Sixty of these are needed a year to carry the motor-side bearing of a sprocket shaft in a lift platform's chain housing and to centre the bell that holds the gear head. The housing wall is 12.7 mm thick with a 62 mm bore, and round it are six M6 threads on an 88 mm circle and, midway between two of them on the same circle, a tight 6 mm dowel; the screws and the dowel also pass through the bell, whose 102 mm recess is 3 mm deep. The sealed bearing is 25 × 52 × 15 mm, starts flush with the wall's inner face and carries 2.3 kN, or 3.6 kN at peak, while the gear head's reaction of up to 255 N m passes through the joint and the 25 mm shaft runs out through the middle.

Bearing, wall and bell must share one axis, so I turn the piece from 6061 bar with all three diameters concentric. A spigot of 61.96 mm fills the wall's bore over its full 12.7 mm, and a 10 mm thick rim of 101.96 mm centres the bell.

The bearing seat is bored to 51.98 mm from the spigot's end. That is 0.02 mm under the bearing's size, so the outer ring is pressed in, flush with the spigot's end, and does not float. The seat is 15.3 mm deep: the 0.3 mm behind the ring lets it be pushed back as the screws are tightened, so that a slightly long shaft is not jammed between its two bearings. Round the bearing 5 mm of wall remain, and the wall's bore backs them up. A 45 mm hole leaves a lip that touches only the outer ring and lets the shaft through.

Six 6.6 mm holes pass the screws, which clamp bell, flange and wall together, so the torque goes through by friction. The dowel hole is 6.1 mm: the dowel only fixes the angle, and the diameters do the centring.

CAD program (CadQuery, mm):

```python
"""Drive flange."""

import math
import cadquery as cq

THICK = 12.7
LEAD_IN = 0.5
CLEAR = {3: 3.4, 4: 4.5, 5: 5.5, 6: 6.6, 8: 9}
MAIN_OD = 52
MAIN_W = 15
MAIN_SEAT = MAIN_OD - 0.02
FLANGE_D, FLANGE_T, SPIGOT_D, FLANGE_LIP, FLANGE_PCD, END_PLAY, SLIP = 102, 10, 62, 45, 88, 0.3, 0.04
BELL_DOWEL_HOLE = 6.1


def polar(radius, angle, about=(0, 0)):
    return about[0] + radius * math.cos(math.radians(angle)), about[1] + radius * math.sin(math.radians(angle))


def bolt_circle(across, count, start=0):
    return [polar(across / 2, start + 360 * k / count) for k in range(count)]


BELL_SCREWS = bolt_circle(FLANGE_PCD, 6, 90)  # through bell and flange into the housing side
BELL_DOWEL = (FLANGE_PCD / 2, 0)  # their pilots centre bell and flange; one dowel, tight in the side and free in both, clocks them

spigot = cq.Workplane("XY").circle(SPIGOT_D / 2 - SLIP / 2).extrude(-THICK)
flange = (
    cq.Workplane("XY")
    .circle(FLANGE_D / 2 - SLIP / 2)
    .extrude(FLANGE_T)
    .union(spigot)
    .faces("<Z or >Z")
    .edges()
    .chamfer(LEAD_IN)
)
flange = flange.faces(">Z").workplane().hole(FLANGE_LIP)
flange = (
    flange.faces("<Z")
    .workplane()
    .cskHole(MAIN_SEAT, MAIN_OD + 2 * LEAD_IN, 90, MAIN_W + END_PLAY)
)
flange = (
    flange.faces(">Z")
    .workplane(origin=(0, 0, FLANGE_T))
    .pushPoints(BELL_SCREWS)
    .hole(CLEAR[6])
    .faces(">Z")
    .workplane(origin=(0, 0, FLANGE_T))
    .pushPoints([BELL_DOWEL])
    .hole(BELL_DOWEL_HOLE)
)

result = flange
```
